Inside a robot's shoulder joint one hollow shaft carries everything that turns at motor speed, up to 1,500 rpm. Positions are in mm from its front end.

| Neighbour | Bore | From – to |
|---|---|---|
| Wave generator, keyed, bonded | 18 | 0 – 8 |
| Seal lip | 20 | 9 – 13 |
| Front ball bearing | 20 | 14 – 21 |
| Motor rotor, keyed, bonded | 22 | 25.5 – 46.5 |
| Rear ball bearing | 20 | 51.5 – 58.5 |
| Brake disc, keyed, slides | 20 | 62 – 69.5 |
| Encoder ring, stops on the shaft's end | 20 | 75 – 79.5 |

Keys are 2 × 2 × 6 mm. A 12 mm wire tube runs through the middle at joint speed. Its own small bearing, 12 × 18 × 4, sits inside the rear end.

Peak torque is 0.93 N m, and a spring pushes both ball bearings forward with 80 N. The shaft's inertia counts 10,000-fold at the arm, so keep it light. One in each robot, 40 a year.

Torque hardly loads this shaft. At the front, 18 mm outside and 13 mm inside, 0.93 N m gives about 1 MPa. Low inertia decides instead, so it is 7075 aluminium, turned from both ends in collets.

The 13 mm bore clears the wire tube by 0.5 mm all round. It opens to 18 mm for the last 4 mm, where the tube's bearing is pressed in and 1 mm of wall remains.

The bonded pieces and the two main bearings stop on shoulders. The wave generator meets the step from 18 to 20 mm. A 23.5 mm collar stands between front bearing and rotor and locates both. The step from 22 to 20 mm takes the rear bearing and the spring's push.

Bearing seats are 0.005 mm over size for a light press. Bonded seats are 0.04 mm under, for the adhesive.

Three keyways are milled 1.2 mm deep. The front key carries 0.93 / 0.009 = 103 N, some 21 MPa on its flank, and leaves 1.3 mm of wall under it.

The seal's lip wants a land of about 400 HV. Bare 7075 has some 175, and the lip would wear a groove in it that lets the gear's grease through toward the motor and brake. So the land from 8 to 13.5 mm is turned to 19.93 mm and hard-anodised 0.03 mm thick, to some 400 HV. Half of that thickness grows outward, which brings the land to 19.96 mm. It is then polished free of spiral marks. All else is masked, so that seats, steps and keyways keep their sizes.

CAD program (CadQuery, mm):

```python
"""Motor shaft 25. Its front end lies at z = 29.5, and z runs toward its rear end."""

import cadquery as cq

KEY, KEY_SEAT, KEY_LENGTH, KEY_DEPTH = 2, 1.98, 6, 1.2  # DIN 6885, seat P9
SLIP = 0.04
PRESS = 0.01
ENCODER_HUB = 4.5  # on the shaft
END_FLOAT, SPRING_ROOM = 0.5, 1.5
LEAD_IN = 0.3

# A joint module. Its z runs from the output face back to the drive board.
tube_bearing, bearing, seal = (12, 18, 4), (20, 32, 7), (20, 28, 4)
shaft_bore, cam_seat, collar, rotor_seat = 13, 18, 23.5, 22
brake = (48, 13)
spline, face = 7, 36.5
stack, stator_length = 20, 27

seal_z = face + 2
bearing_z = seal_z + seal[2] + 1
stator_z = bearing_z + bearing[2] + 1
rotor_z = stator_z + (stator_length - stack) / 2
shield_z = stator_z + stator_length + 2
rear_z = shield_z + END_FLOAT  # the rear bearing slides in the end shield, and a wave spring preloads both bearings
shield_seat = END_FLOAT + bearing[2] + SPRING_ROOM
shield_thick = shield_seat + 1.5
brake_z = shield_z + shield_thick
shaft_start, shaft_end = min(face - spline, face - KEY_LENGTH), brake_z + brake[1] + 0.5 + ENCODER_HUB
tube_bearing_z = shaft_end - tube_bearing[2]
keys = [(cam_seat / 2, face - 2.2), (rotor_seat / 2, rotor_z + stack / 2 + 0.5), (bearing[0] / 2, brake_z + 4)]


def cylinder(diameter, start, end):
    return cq.Workplane("XY", origin=(0, 0, start)).circle(diameter / 2).extrude(end - start)


# The seal's land is drawn over its hard anodising: it is turned 0.03 smaller, and all else is masked
seat = bearing[0] + PRESS / 2
rear_seat_end = rear_z + bearing[2] + 0.5

shaft = (
    cylinder(cam_seat - SLIP, shaft_start, face + 1).faces("<Z").chamfer(LEAD_IN)
    .union(cylinder(seal[0] - SLIP, face + 1, bearing_z - 0.5).faces("<Z").chamfer(LEAD_IN))
    .union(cylinder(seat, bearing_z - 0.5, stator_z - 1))
    .union(cylinder(collar, stator_z - 1, rotor_z).edges("%CIRCLE").chamfer(LEAD_IN))
    .union(cylinder(rotor_seat - SLIP, rotor_z, rear_z).faces(">Z").chamfer(LEAD_IN))
    .union(cylinder(seat, rear_z, rear_seat_end))
    .union(cylinder(bearing[0] - SLIP, rear_seat_end, shaft_end).faces(">Z").chamfer(LEAD_IN))
)

# The bore, and the tube bearing's seat at its rear end
shaft = (
    shaft.cut(cylinder(shaft_bore, shaft_start, shaft_end))
    .cut(cylinder(tube_bearing[1] - PRESS, tube_bearing_z, shaft_end))
    .edges(cq.selectors.RadiusNthSelector(0)).chamfer(LEAD_IN)
    .faces(">Z").edges(cq.selectors.RadiusNthSelector(0)).chamfer(LEAD_IN)
)

for r, z in keys:
    key_plane = cq.Plane(origin=(r - KEY_DEPTH, 0, z), xDir=(0, 0, 1), normal=(1, 0, 0))
    shaft = shaft.cut(cq.Workplane(key_plane).slot2D(KEY_LENGTH, KEY_SEAT).extrude(KEY))

result = shaft
```
